What people see of an arm prosthesis is its glove. It must pass for a left hand of size 7 3/4, 78 mm across the knuckles, and keep sweat and dust out of the mechanism. Our technicians replace it when it is worn.

- Inside lies a soft inner hand of the same form, with five digits.
- At the wrist joint (datum) the arm measures 50 mm across. Behind it the rigid forearm shell widens to 57.7 mm at 34.5 mm, where the glove ends. The edge must cling there.
- The cuff is rolled back for wrist adjustment.
- The hand turns 168 degrees each way on the forearm and takes the glove with it, so the cuff's edge must slide round the shell.
- Fingers swing 54 degrees and the thumb 48; the small motor has little force to spare for stretching it.
- A slide switch on the back of the hand is worked through it.
- Skin contact, daily washing.
- 400 a year, plus spares.

Stretching costs grip, so the wall should be thin and soft: 1.2 mm of silicone, which also washes clean and lets the switch be felt. It is pressed round a core in a mould and stripped off over the cuff. One mould serves all hands of this size.

The form is a hand at rest, with its digits half bent, so that neither end of the swing stretches it fully. Five nails stand 0.4 mm proud. Under each finger two folds, 0.9 mm wide and 0.3 mm deep, lie at the joints; they look natural and leave 0.9 mm of wall.

The cuff reaches 34.5 mm behind the joint and covers it with a smooth taper. At its edge the wall thickens inward by 0.5 mm. The opening is then 57 mm across on a shell of 57.7 mm, so it hugs the shell and keeps dirt out, yet still rolls back. That stretches the edge by only 1.2%, so it slides round as the hand turns.

The part in CadQuery (millimetres):

```python
"""Glove. The origin lies on the wrist's axis, 12 mm in front of the wrist joint. Before the turn by SKIN_TURN, X points to the
fingertips, Y to the little finger and Z out of the back of the hand."""

import math
import cadquery as cq

GLOVE_WALL = 1.2
CUFF_GRIP = 0.5  # the cuff's edge is that much thicker inward, to hug the shell and keep dirt out
CUFF = [(-46.5, 30.2), (-33, 29.1), (-16, 27.8), (1, 26.8), (11, 26.6)]  # x, radius
WRIST_BUMP = 2.6  # the wrist bone, on the back of the fourth ring
PALM = [
    [(23.5, -29, 0), (23.5, -27.5, 9), (24, -23, 16.5), (24, -16.5, 22.5), (24, -8.5, 26.5), (24, 0, 27.5), (24, 8.5, 26.5),
     (24, 16.5, 22.5), (24, 23, 16.5), (24, 27.5, 9), (23.5, 29.5, 0), (23.5, 28, -9), (23.5, 25.5, -19), (23.5, 18.5, -23.5),
     (23.5, 9.5, -26), (24, 0.5, -26.5), (24, -8, -26.5), (23.5, -16, -24), (23.5, -23, -18.5), (24, -27.5, -10.5)],
    [(39.5, -32.5, -0.5), (39.5, -30.5, 10.5), (40, -25.5, 18), (40.5, -18, 23.5), (40.5, -9, 26.5), (40.5, 0, 27), (40.5, 9.5, 26),
     (40.5, 18.5, 23), (40, 26, 18), (40, 31.5, 10), (40, 33.5, 0.5), (39.5, 32.5, -9.5), (39.5, 29.5, -20), (39.5, 22.5, -27),
     (40, 12.5, -29.5), (40, 3.5, -30), (43.5, -5.5, -34.5), (40.5, -15.5, -32.5), (41, -24, -27), (44, -30.5, -16.5)],
    [(55, -36.5, 3), (55, -34, 14.5), (56, -28, 22), (56.5, -19.5, 25.5), (56.5, -9, 27), (56, 1, 27), (56, 11, 26.5),
     (56, 21, 24.5), (56, 29.5, 20), (56, 35.5, 12.5), (56, 38, 2.5), (56, 36, -8), (56, 32, -19.5), (56.5, 24.5, -28),
     (57, 15, -32), (56.5, 6.5, -33.5), (58.5, 0, -38), (56, 0, 0), (56, 0, 0), (58.5, -35.5, -13)],
    [(68.5, -39, 7), (69, -36.5, 19.5), (69.5, -30, 27), (70, -20, 29.5), (69.5, -9, 29.5), (69.5, 2, 29), (69, 12, 28.5),
     (69.5, 22.5, 27), (69.5, 32, 23), (69.5, 38, 15.5), (70, 40, 6), (70.5, 37.5, -4.5), (72, 32, -16), (73.5, 24.5, -25),
     (74.5, 15, -30), (74, 7, -31.5), (72.5, 0.5, -33.5), (0, 0, 0), (0, 0, 0), (70, -37.5, -9.5)],
    [(81.5, -39.5, 10.5), (82, -37, 23.5), (82.5, -29.5, 30.5), (82.5, -19.5, 31), (82, -8.5, 31), (82, 2, 29.5), (81.5, 12.5, 29),
     (82, 22.5, 26.5), (81.5, 32, 23.5), (81.5, 38.5, 17), (82, 40, 8.5), (82.5, 37, -1), (84, 31, -8.5), (87, 22.5, -15),
     (88, 13.5, -19), (87, 5, -19), (85.5, -4.5, -21.5), (88, -16, -15.5), (86.5, -27, -13), (82, -36, -7)],
    [(95, -39, 13), (95.5, -36, 24), (96, -28, 29), (98, -18, 26), (96, -8, 28), (97.5, 2.5, 24), (95.5, 12, 25.5),
     (97, 22, 20.5), (94, 31, 21), (93.5, 37.5, 16.5), (93.5, 40, 9), (93.5, 37, 1.5), (95, 30.5, -3), (98, 21.5, -1.5),
     (98, 12.5, -5.5), (99.5, 2.5, -2), (97.5, -7, -6), (99, -17.5, -0.5), (97, -28, -3), (95.5, -36, 1.5)],
]
FINGER_WEBS = [(102, -17.5, 13.5), (102, 2.5, 12), (100.5, 22, 10)]
THUMB_ROOT = [(62.5, -30.5, -35), (69, -34, -30.5), (75.5, -34.5, -27), (81.5, -31.5, -25), (84.5, -24, -26), (85.5, -15, -27.5),
              (83.5, -7.5, -31.5), (76.5, -3, -38.5), (68, -3, -43.5), (61, -8, -45), (59, -15.5, -44), (59.5, -23.5, -41)]
FINGER_PITCH = 19.5
INDEX = [(109, -27, 12, 9, 11), (124, -27, 9, 9, 10), (134, -27, -1, 8.8, 9), (141, -27, -9.5, 8.6, 9.5), (146, -27, -20, 8.6, 8.4), (151.5, -27, -25.5, 7.3, 6.5)]
RING = [(108, 12, 10.5, 9, 10), (122, 12, 8, 8.8, 9.5), (132, 12, 1, 8.6, 8.5), (139.5, 12, -5.5, 8.4, 7.5), (145, 12, -14, 7.8, 7), (148.5, 12, -18, 5.6, 5)]
LITTLE = [(105, 31, 7.5, 8.3, 9), (116, 31, 5, 8.2, 8.5), (125, 31, 0.5, 8, 8), (132, 31, -5, 7.8, 8), (138, 31, -10, 7.3, 7), (141.5, 31, -13, 5.2, 5)]
THUMB = [(85, -19, -45, 13.5, 10.5), (97.5, -18.5, -55.5, 12, 11), (108.5, -17.5, -58.5, 12.5, 10.5), (116, -17.2, -64.5, 13, 9.4), (120.5, -17.2, -70.5, 11.2, 6.6)]
MIDDLE = [(x, y + FINGER_PITCH, *rest) for x, y, *rest in INDEX]
NAILS, NAIL_H, THUMB_NAIL_ROLL = [(11, 10), (11, 10), (10, 9), (9, 8), (13, 14)], 0.4, 145  # length and width, from the index to the thumb
CREASE, CREASE_ROWS = (0.9, 0.3), (1, 3)  # width and depth of the folds under each finger's joints
SKIN_TURN = 40  # both skins are drawn turned about Y, square to the folds at the knuckles and the ball of the thumb


def polar(r, angle, about=(0, 0)):
    return about[0] + r * math.cos(math.radians(angle)), about[1] + r * math.sin(math.radians(angle))


def heading(a, b):
    return math.degrees(math.atan2(b[1] - a[1], b[0] - a[0]))


def turn_y(angle, at=(0, 0, 0)):
    return cq.Location(cq.Vector(at), cq.Vector(0, 1, 0), angle)


def placed(location, point):
    return cq.Vector((location * cq.Location(cq.Vector(point))).toTuple()[0])


def weights(points, quads):
    """Each mesh's inner control point at each corner, each net point's place on the surface, and the net's open edge."""
    owner = {(q[i], q[(i + 1) % 4]): q for q in quads for i in range(4)}
    rim = {a: b for a, b in owner if (b, a) not in owner}
    fan = {}
    for a, b in owner:
        fan.setdefault(a, []).append(b)
    inner = {}
    for (a, b), q in owner.items():
        i, n = q.index(a), 4 if a in rim else len(fan[a])
        inner[q, a] = (points[a] * n + (points[b] + points[q[i - 1]]) * 2 + points[q[i - 2]]) * (1 / (n + 5))
    place = {a: sum((inner[owner[a, b], a] for b in ends), cq.Vector()) * (1 / len(ends)) for a, ends in fan.items()}
    for a, b in rim.items():
        place[b] = (points[a] + points[b] * 4 + points[rim[b]]) * (1 / 6)
    return owner, inner, place, rim


def patch(rows):
    """The bicubic Bezier face of four rows of four control points."""
    first, last = (cq.Edge.makeBezier([row[j] for row in rows]) for j in (0, 3))
    face = cq.Face.makeRuledSurface(first, last)
    bezier = face._geomAdaptor()
    bezier.IncreaseDegree(3, 3)
    for i, row in enumerate(rows, 1):
        for j, pole in enumerate(row, 1):
            bezier.SetPole(i, j, pole.toPnt())
    return face.trim(0, 1, 0, 1)


def surface(points, quads):
    """The net's bicubic patches, and the wire round its open edge."""
    owner, inner, place, rim = weights(points, quads)

    def side(a, b):
        if (a, b) in owner and (b, a) in owner:
            return (inner[owner[a, b], a] + inner[owner[b, a], a]) * 0.5
        return (points[a] * 2 + points[b]) * (1 / 3)

    faces = []
    for q in quads:
        a, b, c, d = q
        faces.append(patch([[place[a], side(a, d), side(d, a), place[d]], [side(a, b), inner[q, a], inner[q, d], side(d, c)],
                            [side(b, a), inner[q, b], inner[q, c], side(c, d)], [place[b], side(b, c), side(c, b), place[c]]]))
    edge = cq.Wire.assembleEdges([cq.Edge.makeBezier([place[a], side(a, b), side(b, a), place[b]]) for a, b in rim.items()])
    return faces, edge


def sunk(points, quads, depth):
    """The net whose surface lies depth under this one's; an open edge stays at its x."""
    _, _, place, rim = weights(points, quads)
    normal = dict.fromkeys(place, cq.Vector())
    for q in quads:
        for i, a in enumerate(q):
            normal[a] += (place[q[(i + 1) % 4]] - place[a]).normalized().cross((place[q[i - 1]] - place[a]).normalized())
    for a in rim:
        normal[a] = cq.Vector(0, place[a].y, place[a].z)
    goal = {a: place[a] - normal[a].normalized() * depth for a in place}
    for _ in range(3):
        points = [p + goal[a] - place[a] if a in goal else p for a, p in enumerate(points)]
        place = weights(points, quads)[2]
    return points


def swell(count):
    """How much wider than its surface a round of count net points is."""
    return 3 / (2 + math.cos(2 * math.pi / count))


class Net:
    def __init__(self):
        self.points, self.quads = [], []

    def ring(self, points):
        self.points += [cq.Vector(p) for p in points]
        return list(range(len(self.points) - len(points), len(self.points)))

    def join(self, a, b, leave=()):
        self.quads += [(a[k], b[k], b[(k + 1) % len(a)], a[(k + 1) % len(a)]) for k in range(len(a)) if k not in leave]
        return b

    def close(self, ring, tip):
        middle, = self.ring([tip])
        self.quads += [(ring[k], middle, ring[(k + 2) % len(ring)], ring[k + 1]) for k in range(0, len(ring), 2)]

    def digit(self, root, rows, behind, start=0):
        """Grows a finger from the ring root through its rows."""
        path, n = [behind, *((r[0], r[2]) for r in rows), (rows[-1][0], rows[-1][2])], len(root)
        for (x, y, z, w, h), before, after in zip(rows, path, path[2:]):
            at = turn_y(-heading(before, after), (x, y, z))
            rounds = [polar(swell(n), start + 360 * k / n) for k in range(n)]
            root = self.join(root, self.ring([placed(at, (0, -w * c, h * s)) for c, s in rounds]))
        self.close(root, placed(at, (0.6 * h, 0, 0)))


def wrist_ring(x, r):
    return [cq.Vector(x, -c, s) for c, s in (polar(r * swell(20), 18 * k) for k in range(20))]


def hand_net():
    net = Net()
    rings = [net.ring(r) for r in (*(wrist_ring(x, r) for x, r in CUFF), *PALM)]
    for k, share in ((4, 0.6), (5, 1), (6, 1), (7, 0.6)):
        net.points[rings[3][k]] += cq.Vector(0, 0, share * WRIST_BUMP)
    for i, (a, b) in enumerate(zip(rings, rings[1:])):
        net.join(a, b, leave=(16, 17, 18) if i in (6, 7, 8) else ())  # the thumb grows from this window
    last = rings[-1]
    webs = [last[0], *net.ring(FINGER_WEBS), last[10]]
    for k, rows in enumerate((INDEX, MIDDLE, RING, LITTLE)):
        root = [webs[k], *last[2 * k + 1:2 * k + 4], webs[k + 1], *last[17 - 2 * k:20 - 2 * k]]
        net.digit(root, rows, (PALM[-1][0][0], rows[0][2]))
    window = [*(r[19] for r in rings[6:10]), rings[9][18], rings[9][17], *(r[16] for r in rings[9:5:-1]), rings[6][17], rings[6][18]]
    ball = sum((cq.Vector(p) for p in THUMB_ROOT), cq.Vector()) * (1 / len(THUMB_ROOT))
    net.digit(net.join(window, net.ring(THUMB_ROOT)), THUMB, (ball.x, ball.z), start=-45)
    return net


def hand_skin(depth, grip=0):
    """Patches and open edge of the surface depth under the glove's."""
    net = hand_net()
    points = sunk(net.points, net.quads, depth)
    if grip:
        points[:20] = wrist_ring(CUFF[0][0], CUFF[0][1] - depth - grip)
    return surface([placed(turn_y(SKIN_TURN), p) for p in points], net.quads)


def skin_body(faces, edge):
    return cq.Solid.makeSolid(cq.Shell.makeShell([*faces, cq.Face.makeFromWires(edge)]))


def on_digit(rows, k):
    """A place in the middle of a digit's row k, its X toward the tip."""
    before, after = rows[k - 1], rows[min(k + 1, len(rows) - 1)]
    return turn_y(SKIN_TURN) * turn_y(-heading(before[:3:2], after[:3:2]), rows[k][:3])


def nail(length, width):
    """An upright block with rounded corners."""
    return (
        cq.Workplane("XY", origin=(1 - length / 2, 0, 0))
        .rect(length, width)
        .extrude(14)
        .edges("|Z")
        .fillet(0.45 * min(length, width))
        .val()
    )


def glove_form(body):
    """All that the glove's outside encloses, with its nails and the folds under its fingers."""
    fingers = INDEX, MIDDLE, RING, LITTLE
    roll = cq.Location(cq.Vector(0, 0, 0), cq.Vector(1, 0, 0), THUMB_NAIL_ROLL)
    tips = [*(on_digit(rows, len(rows) - 1) for rows in fingers), on_digit(THUMB, len(THUMB) - 1) * roll]
    nails = [nail(length, width).moved(tip) for tip, (length, width) in zip(tips, NAILS)]
    fold = cq.Workplane("XY", origin=(0, 0, -12)).box(CREASE[0], FINGER_PITCH - 1, 10, centered=(True, True, False)).val()
    creases = [fold.moved(on_digit(rows, k)) for rows in fingers for k in CREASE_ROWS]
    return (
        body
        .fuse(cq.Compound.makeCompound(nails).intersect(skin_body(*hand_skin(-NAIL_H))))
        .cut(cq.Compound.makeCompound(creases).cut(skin_body(*hand_skin(CREASE[1]))))
    )


def make_glove():
    (skin, cuff), (inside, mouth) = hand_skin(0), hand_skin(GLOVE_WALL, grip=CUFF_GRIP)
    outside = sorted(glove_form(skin_body(skin, cuff)).Faces(), key=lambda f: f.Area())[:-1]
    return cq.Solid.makeSolid(cq.Shell.makeShell([*outside, *inside, cq.Face.makeFromWires(cuff, [mouth])]))


result = cq.Workplane(obj=make_glove())
```
